- One of a pair that carries the knee cylinder's pin at the tail of a breaker's dipper, close beside the cylinder's eye.
- Datum: the pin's axis; X toward the hammer, Y toward the dipper's back.
- It stands on the dipper's end plate: a face at X 245, from Y 56 to 324.
- The pin runs in a steel sleeve, 130 outside and 80 inside.
- The lug's inner face lies 55 from the middle plane. The cylinder's neck swings between the pair and swells to 110 wide at 110 from the pin.
- Load: 212 kN a lug, pushing at anything from 26° to 148° from X.
- A cover plate will close the back, resting on the pair.
- Shock, dust, water.
- 120 a year.

The lug takes the pin's load beside the eye, before the pin can bend far. It is cut from 25 mm S355 plate, bored for the sleeve and welded.

**Around the pin.** The rim has a radius of 85. It can't be much larger, because further out the cylinder's neck fills the space between the lugs. That leaves 20 of plate around the 130.2 bore. With the sleeve's own wall of 25 welded in, an outward push gives 212,000 / (2 × 45 × 25) = 94 MPa.

**At the root.** The plate widens to 250 on the end plate. The worst push, at 127° from X, acts 0.307 m from the root's middle. It bends the lug with 212 × 0.307 = 65 kN m, or 250 MPa if the lug had no help from the fork's outer plates.

The back edge is one straight slope from rim to root, so a flat cover can lie on it.

The model, in CadQuery:

```python
"""Tail lug. X and Y run as in the brief, but from the dipper's knee joint: the pin's axis, the brief's datum, lies at TAIL_PIN."""

from math import acos, atan2, cos, degrees, hypot, radians, sin
import cadquery as cq

TAIL_PIN = (-875, 110)
PLATE = 25
SLEEVE_D = 130
FIT_PLAY = 0.2
SLEEVE_SEAT = SLEEVE_D + FIT_PLAY
END_T = 10
DIPPER_H = 280
DIPPER_Y = 300
DIPPER_SPAN = (-620, 2280)
DIPPER_BELLY, DIPPER_BACK = DIPPER_Y - DIPPER_H / 2, DIPPER_Y + DIPPER_H / 2
TAIL_LUG_R = 85
TAIL_LUG_TOP = (DIPPER_SPAN[0] - END_T, DIPPER_BACK - 20)
TAIL_LUG_FOOT = (TAIL_LUG_TOP[0], DIPPER_BELLY + 10)


def polar(r, angle, about):
    return about[0] + r * cos(radians(angle)), about[1] + r * sin(radians(angle))


def heading(a, b):
    return degrees(atan2(b[1] - a[1], b[0] - a[0]))


def apart(a, b):
    return hypot(b[0] - a[0], b[1] - a[1])


# Where the straight flanks touch the round end, as angles about the pin
top_touch = heading(TAIL_PIN, TAIL_LUG_TOP) + degrees(acos(TAIL_LUG_R / apart(TAIL_PIN, TAIL_LUG_TOP)))
foot_touch = heading(TAIL_PIN, TAIL_LUG_FOOT) - degrees(acos(TAIL_LUG_R / apart(TAIL_PIN, TAIL_LUG_FOOT)))
far_side = (top_touch + foot_touch) / 2 + 180

result = (
    cq.Workplane("XY")
    .moveTo(*TAIL_LUG_FOOT)
    .lineTo(*TAIL_LUG_TOP)
    .lineTo(*polar(TAIL_LUG_R, top_touch, TAIL_PIN))
    .threePointArc(polar(TAIL_LUG_R, far_side, TAIL_PIN), polar(TAIL_LUG_R, foot_touch, TAIL_PIN))
    .close()
    .moveTo(*TAIL_PIN)
    .circle(SLEEVE_SEAT / 2)
    .extrude(PLATE)
)
```
